The skin is the face of a robotic mower's bumper, the first thing to touch trees, walls and shins. It closes over a stiff back plate, which slides on springs.

Datum: rear face of the back plate on the centreline; y forward, z from the plate's middle height.
- Back plate: 3 mm thick, curved in plan, rear face of radius 496 with its ends swept back. It is 312 long, and 44 high at the middle.
- Two stiff ribs on the plate reach y 15 and follow its curve.
- Two rod sockets, 15 mm across, stand on the plate at x ±26, z −1. The heads of their M4 screws reach y 18.
- Four flat seats with 3.9 mm holes, all at z −1: x ±62 at y 0.5, and x ±120 at y −10. Screws come from behind.
- Load: 260 N against a post, anywhere along the face, at 0.53 m/s.
- No sharp edges.
- Sun, frost, wet grass.
- Quantity: 3,000 a year.

A bumper face is hit daily, so it should give and spring back. Unfilled polypropylene does that, and it shrugs off wet grass. It must be an impact copolymer, as the homopolymer turns brittle near 0 °C, and stabilised against sunlight, which would otherwise crack it. The back plate supplies the stiffness.

The skin is an open box with 3 mm walls, 320 mm long, about 51 mm high at the rear and 24 mm deep. Its front follows the plate's curve at radius 520, so the depth is the same all along. The inner face lies at y 21 on the centreline, which leaves 6 mm to the plate's ribs, but only 2 mm to the heads of the rod screws: a light knock between the skin's screws bends only the skin, and a hard one is carried by the ribs or, at x ±26, by those heads. The front edge is rounded by 7 mm for shins. The rim's outer edge at the rear is rounded by 0.5 mm, as it would otherwise be sharp, at about 70° at the ends. The mould parts where this round meets the sides, so the core's half forms it.

The box is drawn forward off its core, so its sides taper by 1.5°. The plate sits inside the rim, flush with it at the rear, and the joint faces away from the blow. Four 7 mm bosses run back from the front wall to the seats. Each has a 2.8 mm cored hole, 16 mm deep, for a 3.5 mm thread-forming screw, so the face shows no fastener.

The part in build123d (millimetres):

```python
"""Bumper skin, drawn in the mower's place: y points rearward, and the brief's datum lies at (0, -433, 153)."""

from functools import cache
from math import atan2, cos, radians, sqrt, tan
from build123d import *

WALL = 3
DRAFT = 1
PIN_DRAFT = 0.6
SIDES = (1, -1)
BUMPER = (-160, 160, 127, 179, 9)
BUMPER_Y, BUMPER_R, BUMPER_DEPTH = -457, 520, 24
BUMPER_Z = 152
BUMPER_RIM_R = 0.5  # on the rim's outer edge at the rear
BUMPER_SCREWS = [(s * x, y) for s in SIDES for x, y in ((62, -433.5), (120, -423))]
CUT_OUT, KEEP = Mode.SUBTRACT, Mode.INTERSECT


def outline(corners, inset=0):
    """A face through corners (u, v, radius), moved inward by inset."""
    corners = [(*c, 0)[:3] for c in corners]
    if sum(a[0] * b[1] - a[1] * b[0] for a, b in zip(corners, corners[1:] + corners[:1])) < 0:
        corners.reverse()
    points, turns = [Vector(c[0], c[1]) for c in corners], []
    for k, point in enumerate(points):
        come, go = (point - points[k - 1]).normalized(), (points[(k + 1) % len(points)] - point).normalized()
        half = atan2(come.cross(go).Z, come.dot(go)) / 2
        corner = point + Vector(-come.Y, come.X) * inset - come * inset * tan(half)
        radius = corners[k][2] and max(corners[k][2] - inset * (1 if half > 0 else -1), 0.6)
        reach = radius * tan(abs(half))
        turns.append((corner - come * reach, radius and corner + (go - come).normalized() * radius * (1 / cos(half) - 1), corner + go * reach))
    edges = []
    for k, (start, middle, end) in enumerate(turns):
        if (start - turns[k - 1][2]).length > 1e-5:
            edges.append(Edge.make_line(turns[k - 1][2], start))
        if isinstance(middle, Vector):
            edges.append(Edge.make_three_point_arc(start, middle, end))
    return Face(Wire(edges))


def rect(u0, u1, v0, v1, radius=0):
    return [(u0, v0, radius), (u1, v0, radius), (u1, v1, radius), (u0, v1, radius)]


def prism(corners, start, end, draft=DRAFT, inset=0, along="z"):
    """The outline carried from start to end along an axis, narrowing by the draft. It is (x, y) along z, (x, z) along y and (y, z) along x."""
    plane, way = {"z": (Plane.XY, 1), "y": (Plane.XZ, -1), "x": (Plane.YZ, 1)}[along]
    face = outline(corners, inset)
    solid = Solid.extrude_taper(face, (0, 0, abs(end - start)), draft) if draft else Solid.extrude(face, (0, 0, abs(end - start)))
    if way * (end - start) < 0:
        solid = solid.mirror(Plane.XY)
    return plane.offset(way * start).location * solid


def peg(root, tip, d, draft=0):
    """A round bar, d across at its tip and widening by the draft toward its root."""
    run = Vector(tip) - Vector(root)
    plane = Plane(root, z_dir=run)
    return Solid.make_cone(d / 2 + run.length * tan(radians(draft)), d / 2, run.length, plane) if draft else Solid.make_cylinder(d / 2, run.length, plane)


def cored(mouth, end, d):
    """A moulded hole, d across at its mouth and narrowing by its pin's draft."""
    return peg(mouth, end, d - 2 * (Vector(end) - Vector(mouth)).length * tan(radians(PIN_DRAFT)), PIN_DRAFT)


def rim_of(face):
    return face.outer_wire().edges()


def bumper_arc(depth):
    """All that lies behind the bumper's face, less depth."""
    radius = BUMPER_R - depth
    side = BUMPER_Y + BUMPER_R - sqrt(radius ** 2 - 220 ** 2)
    with BuildPart() as arc:
        with BuildSketch(Plane.XY.offset(90)):
            with BuildLine():
                ThreePointArc((-220, side), (0, BUMPER_Y + depth), (220, side))
                Polyline((220, side), (220, -340), (-220, -340), (-220, side))
            make_face()
        extrude(amount=130)
    return arc.part


def bumper_body(inset):
    with BuildPart() as body:
        add(prism(rect(*BUMPER), -402, -470, 1.5, inset, "y"))
        add(bumper_arc(inset), mode=KEEP)
        fillet(rim_of(body.faces().sort_by(Axis.Y)[0]), 7 - inset)
    return body.part


@cache
def make_bumper_skin():
    with BuildPart() as room:
        add(bumper_body(WALL))
        add([peg((x, -470, BUMPER_Z), (x, y, BUMPER_Z), 7, 0.5) for x, y in BUMPER_SCREWS], mode=CUT_OUT)
    with BuildPart() as skin:
        add(bumper_body(0))
        add(bumper_arc(BUMPER_DEPTH), mode=CUT_OUT)
        fillet(rim_of(skin.faces().sort_by(SortBy.AREA)[-1]), BUMPER_RIM_R)  # the rear face is the largest until the room is cut
        add(room.part, mode=CUT_OUT)
        add([cored((x, y, BUMPER_Z), (x, y - 16, BUMPER_Z), 2.8) for x, y in BUMPER_SCREWS], mode=CUT_OUT)
    return skin.part


result = make_bumper_skin()
```
